Hot water leaves the bath of a rotary evaporator through a 6 mm hole in the pan's floor. This part catches it there and turns it sideways into a ball valve. The pan is 1 mm stainless steel 304, and the joint to it must stay tight for life at 99 °C.

Measure in mm from the hole's centre on the floor's underside. The valve points right, level. It has a G1/4 male thread 9 long, is 42 long overall, and its hexagon is 23.1 across the corners. At mid-length a boss 13 wide carries a stem that reaches 30 from the valve's axis. While the valve is screwed in, the stem must swing past the pan's side wall, which stands 34 to the right.

A heating plate, 130 across and 14 thick, lies against the floor, centred 68 left and 47 to the rear. The machine's base is 50 below the floor. Annual quantity: 1,500.

The joint has to be permanent and tight, so the body is welded to the pan and made of the same stainless steel 304. It is turned from 28 mm bar, 40 mm long, with a flat milled along the top.

The flat lies 12.5 mm from the axis. The valve's hexagon needs 23.1 / 2 = 11.6 mm, so it turns freely under the floor. The flat is 2 × √(14² − 12.5²) = 12.6 mm wide, which leaves 3.3 mm beside the 6 mm cross hole for the weld.

The threaded end is 31 mm from the hole. That puts the valve's middle at 31 − 9 + 21 = 43 mm, and its boss 2.5 mm outside the pan's wall. The closed end stops 9 mm behind the hole, about 2.8 mm short of the heating plate; 4 mm more would touch it.

The G1/4 thread is 12 mm deep for the valve's 9 mm. The bore behind it narrows to 8 mm, still wider than the inlet, so it does not slow the draining.

The model, in build123d:

```python
"""Drain body. The origin is on the bar's axis, 12.5 below the hole's centre on the floor's underside; z points right, to the valve, -x up and y to the rear."""

from itertools import pairwise
from math import acos, hypot, radians, sin, tan
from build123d import *

def tand(a): return tan(radians(a))


DRAIN_D, DRAIN_DROP, DRAIN_BORE, DRAIN_END = 28, 12.5, 6, 31
PIPE_D = 13.157
PIPE_CORE = 11.8
PIPE_L = 9
VALVE_BORE = 8
HIGH = (Align.CENTER, Align.CENTER, Align.MAX)
CUT = Mode.SUBTRACT


def rounded(points):
    """Corners (x, y, radius) become arcs (x, y, mid x, mid y)."""
    out = []
    for k, point in enumerate(points):
        if len(point) != 3:
            out.append(tuple(point))
            continue
        p, r = Vector(*point[:2]), point[2]
        u, v = ((Vector(*points[j % len(points)][:2]) - p).normalized() for j in (k - 1, k + 1))
        half = acos(u.dot(v)) / 2
        a, m, b = p + u * (r / tan(half)), p + (u + v).normalized() * (r / sin(half) - r), p + v * (r / tan(half))
        if not out or hypot(a.X - out[-1][0], a.Y - out[-1][1]) > 1e-6:
            out.append((a.X, a.Y))
        out.append((b.X, b.Y, m.X, m.Y))
    return out


def outline(points):
    points = rounded(points)
    return Face(Wire([Edge.make_three_point_arc(a[:2], b[2:], b[:2]) if len(b) == 4 else Edge.make_line(a[:2], b[:2])
                      for a, b in pairwise(points + [points[0][:2]]) if hypot(a[0] - b[0], a[1] - b[1]) > 1e-6]))


def turned(profile):
    with BuildPart() as body:
        with BuildSketch(Plane.XZ):
            add(outline(profile))
        revolve(axis=Axis.Z)
    return body.part


def holes(plane, spots, d, depth):
    with Locations(plane), Locations(*spots):
        Cylinder(d / 2, depth, align=HIGH, mode=CUT)


def cutout(plane, spots, size, depth):
    with Locations(plane), Locations(*spots):
        Box(*size, depth, align=HIGH, mode=CUT)


def facing(at, normal):
    return Plane(origin=at, z_dir=normal)


DRILL_RISE, DRAIN_TAPPED, DRAIN_FLOOR = tand(31), DRAIN_END - PIPE_L - 3, DRAIN_END - PIPE_L - 7
DRAIN_BODY = [(0, -9), (DRAIN_D / 2 - 0.5, -9), (DRAIN_D / 2, -8.5), (DRAIN_D / 2, DRAIN_END - 0.5), (DRAIN_D / 2 - 0.5, DRAIN_END), (PIPE_D / 2, DRAIN_END), (PIPE_D / 2, DRAIN_TAPPED),
              (PIPE_CORE / 2, DRAIN_TAPPED), (PIPE_CORE / 2, DRAIN_FLOOR), (VALVE_BORE / 2, DRAIN_FLOOR - (PIPE_CORE - VALVE_BORE) / 2 * DRILL_RISE), (VALVE_BORE / 2, -3.5), (0, -3.5 - VALVE_BORE / 2 * DRILL_RISE)]

with BuildPart() as body:
    add(turned(DRAIN_BODY))
    cutout(facing((-DRAIN_D, 0, 0), (-1, 0, 0)), [(0, 0)], (100, 100), DRAIN_D - DRAIN_DROP)
    holes(facing((-DRAIN_DROP, 0, 0), (-1, 0, 0)), [(0, 0)], DRAIN_BORE, DRAIN_DROP)

result = body.part
```
